Suction cups lift a carton by its top, and this piece holds them. Air reaches them from above, through channels in a foam seal. Datum: centre of the piece, x along its length.

- Cartons: tops from 300 x 200 mm; 7 kg, doubled for jerks
- Cups: 34 mm lips, G1/8 nipples 5 mm long, as many as fit the channels
- Channels: 12 mm wide with round ends, along y = 38 and y = -38, from x = -114 to 114
- The seal covers 264 x 104 mm and presses on the whole upper face
- M5 screws from below at (±120, 0) and (±44, ±20)
- Four screws with 10 mm heads, and their key, must pass through at (±17.7, ±17.7)
- Cups wear out and are changed from below, with a spanner
- 3,000 a year, among cardboard dust

With the channels in the seal, this can be a flat plate full of holes. It is laser cut from 5052-H32, tapped and painted.

The cups decide the pattern. Lips of 34 mm at a pitch of 36 mm leave 2 mm between neighbours. Seven then take 216 mm between the outer centres, and their holes still end 1 mm inside the channels' round ends. Two rows give fourteen cups over 250 x 110 mm, which lies within the smallest carton top with 25 mm to spare at each end. Each carries 2 x 7 x 9.81 / 14 = 10 N.

The plate is 5 mm thick, as long as the nipples. That gives a G1/8 thread five and a half turns, plenty for 10 N and for repeated changing, and nothing sticks up into the channel.

The outline follows the seal. Four 12 mm holes let the 10 mm screw heads through, so the gripper comes off the robot without being taken apart.

The model, in CadQuery:

```python
"""Cup plate."""

import math
import cadquery as cq

CLEARANCE = {2: 2.4, 3: 3.4, 4: 4.5, 5: 5.5, 6: 6.6}
G18 = 9.73
TOOL_BOLTS = 25
MANIFOLD = (264, 104)
MANIFOLD_CORNER = 12
CUP_PLATE = 5
ACCESS = 12
CUP_PITCH = 36
CUP_COUNT = 7
CUP_ROWS = 76
CUPS = [((k - CUP_COUNT // 2) * CUP_PITCH, y) for y in (-CUP_ROWS / 2, CUP_ROWS / 2) for k in range(CUP_COUNT)]
POSTS = [(-120, 0), (120, 0), (-44, -20), (-44, 20), (44, -20), (44, 20)]


def sin(a):
    return math.sin(math.radians(a))


def cos(a):
    return math.cos(math.radians(a))


def polar(r, a):
    return r * cos(a), r * sin(a)


def bolt_places(r, count):
    return [polar(r, (k + 0.5) * 360 / count) for k in range(count)]


result = (
    cq.Workplane("XY")
    .box(*MANIFOLD, CUP_PLATE, centered=(True, True, False))
    .edges("|Z")
    .fillet(MANIFOLD_CORNER)
    .faces(">Z")
    .workplane()
    .pushPoints(POSTS)
    .hole(CLEARANCE[5])
    .pushPoints(bolt_places(TOOL_BOLTS, 4))  # the tool screws go in through here
    .hole(ACCESS)
    .pushPoints(CUPS)
    .hole(G18)
)
```
